- Carries an undriven wheel of a tracked robot. A separate 15 mm shaft, which swings an arm, passes through its middle.
- Datum: the face that the wheel's pulleys are drawn against. "In" is toward the hull, "out" away from it.
- Pulleys: 38 mm bores, a stack 22 mm thick, four M4 screws on a 48 mm circle.
- Wheel bearings: two, 25 × 42 × 9, at 14 to 23 and 32 to 41 mm in. The shaft must be held in them endwise.
- Lip seal for a 30 mm shaft, 7 to 14 mm in.
- Inner shaft's supports: a 15 × 32 × 9 bearing 3 to 12 mm out, its seal 32 mm across at 14.5 to 21.5 mm out, and a bush 17 mm across and 15 mm long near the inner end. A circlip on the inner shaft, 21.5 mm across, stands 2 to 3 mm out and must clear the bore.
- A clutch stands 47 mm in.
- Load: 560 N, bumps included, 35 mm out. No torque passes inward of the pulleys.
- Grit and water outside the seals.
- 100 a year.

Bearing seats and a seal track on one thin-walled piece call for steel that hardens and grinds well: 42CrMo4, turned from both ends, tapped, induction-hardened to 55 HRC on the seal's land, and ground. Left soft, the land would soon be grooved by grit under the lip.

A 56 mm flange, 6 mm thick, takes the four M4 threads. Outside it, a 38 mm pilot centres the pulleys and houses the inner bearing, with a circlip groove behind that bearing. Inward of the bearing, a 26 mm recess, 1 to 3 mm out, clears the inner shaft's circlip by 2.2 mm all round.

Inward, a 30 mm land serves the seal, and its shoulder stops the outboard wheel bearing. The seat is 25.01 mm, a light press, because the inner rings turn under their load. The last few millimetres are 24.98 mm, so the end enters the bearings freely. A circlip in a 23.9 mm groove holds the inboard ring.

The bore is 17 mm for the bush, then 16, and opens to 20 mm under the outboard bearing. This is the section to check: 560 N × 53.5 mm = 30 N m on 906 mm³ gives 33 MPa, so the 2.5 mm wall is ample.

CAD program (FreeCAD, mm):

```python
"""Idle shaft."""

import math
import FreeCAD as App
import Part
from FreeCAD import Vector

LEAD_IN = 0.5  # chamfer on bores, spigots and shaft ends
WHEEL_BEARING = (25, 42, 9)
PIVOT_BEARING = (15, 32, 9)
WHEEL_SEAL = (30, 47, 7)
BEARING_X, SEAL_X = (79, 97), 106
FLANGE_X, FLANGE_T, FLANGE_D, PULLEY_PCD = 120, 6, 56, 48  # both pulleys go on from outside, and are drawn against this flange
PILOT_D = 38
PILOT_END = 141.5
PIVOT_X, CLIP_ROOM = 123, 2
HOLLOW_BORE, BUSH_D, BUSH_L, HOLLOW_ROOM, ROOM_X = 16, 17, 15, 20, 93
IDLE_END = 75
CLIP_SLOT = 1.3
CLIP_GROOVE = 23.9
BORE_CLIP_GROOVE = 33.7  # DIN 472, 32
SLEEVE_X = PIVOT_X + PIVOT_BEARING[2]


def polar(r, degrees):
    return r * math.cos(math.radians(degrees)), r * math.sin(math.radians(degrees))


def bolt_circle(pcd, count=4, start=45):
    return [polar(pcd / 2, start + 360 * k / count) for k in range(count)]


def half_section(*runs):
    """Runs of (radius, z) that close round a turned piece's wall."""
    points = [Vector(r, 0, z) for run in runs for r, z in run]
    return Part.Face(Part.makePolygon(points + points[:1]))


WHEEL_SEAT, PIVOT_NEST = WHEEL_BEARING[0] + 0.01, PIVOT_BEARING[1] - 0.02  # k6 and N7: both rings turn under their load
WHEEL_STEM, STEM_X = WHEEL_BEARING[0] - 0.02, BEARING_X[0] - 0.6  # inboard of its seat the shaft slides through the bearings


def hollow_shaft_profile(inner_end):
    """Outside and bore as (radius, z); z = 0 is the flange's outer face."""
    c, start, end, land, floor = LEAD_IN, inner_end - FLANGE_X, PILOT_END - FLANGE_X, SEAL_X - FLANGE_X, PIVOT_X - FLANGE_X
    stem, seat, pilot, nest, lip = WHEEL_STEM / 2, WHEEL_SEAT / 2, PILOT_D / 2 - 0.02, PIVOT_NEST / 2, WHEEL_SEAL[0] / 2
    step, room = STEM_X - FLANGE_X, ROOM_X - FLANGE_X
    outside = [(stem - c, start), (stem, start + c), (stem, step - c), (seat, step), (seat, land), (lip - 1, land), (lip, land + 1.7), (lip, -FLANGE_T),
               (FLANGE_D / 2 - c, -FLANGE_T), (FLANGE_D / 2, c - FLANGE_T), (FLANGE_D / 2, -c), (FLANGE_D / 2 - c, 0), (pilot, 0), (pilot, end - 1), (pilot - 1, end)]
    bore = [(BUSH_D / 2 + c, start), (BUSH_D / 2, start + c), (BUSH_D / 2, start + BUSH_L), (HOLLOW_BORE / 2, start + BUSH_L),
            (HOLLOW_BORE / 2, room - 0.3 * (HOLLOW_ROOM - HOLLOW_BORE)), (HOLLOW_ROOM / 2, room), (HOLLOW_ROOM / 2, floor - CLIP_ROOM),
            (nest - 3, floor - CLIP_ROOM), (nest - 3, floor), (nest, floor), (nest, end - c), (nest + c, end)]
    return outside, bore


def hollow_shaft(inner_end, clip_face):
    outside, bore = hollow_shaft_profile(inner_end)
    shaft = half_section(outside, bore[::-1]).revolve(Vector(0, 0, 0), Vector(0, 0, 1), 360)
    base = Vector(0, 0, clip_face - FLANGE_X - CLIP_SLOT)
    groove = Part.makeCylinder(WHEEL_BEARING[0], CLIP_SLOT, base).cut(Part.makeCylinder(CLIP_GROOVE / 2, CLIP_SLOT, base))
    shaft = shaft.cut(groove)
    shaft = shaft.cut(Part.makeCylinder(BORE_CLIP_GROOVE / 2, CLIP_SLOT, Vector(0, 0, SLEEVE_X - FLANGE_X)))
    for x, y in bolt_circle(PULLEY_PCD):
        shaft = shaft.cut(Part.makeCylinder(4 / 2, FLANGE_T + 2, Vector(x, y, -FLANGE_T - 1)))
    return shaft


result = hollow_shaft(IDLE_END, BEARING_X[0])
Part.show(result)
```
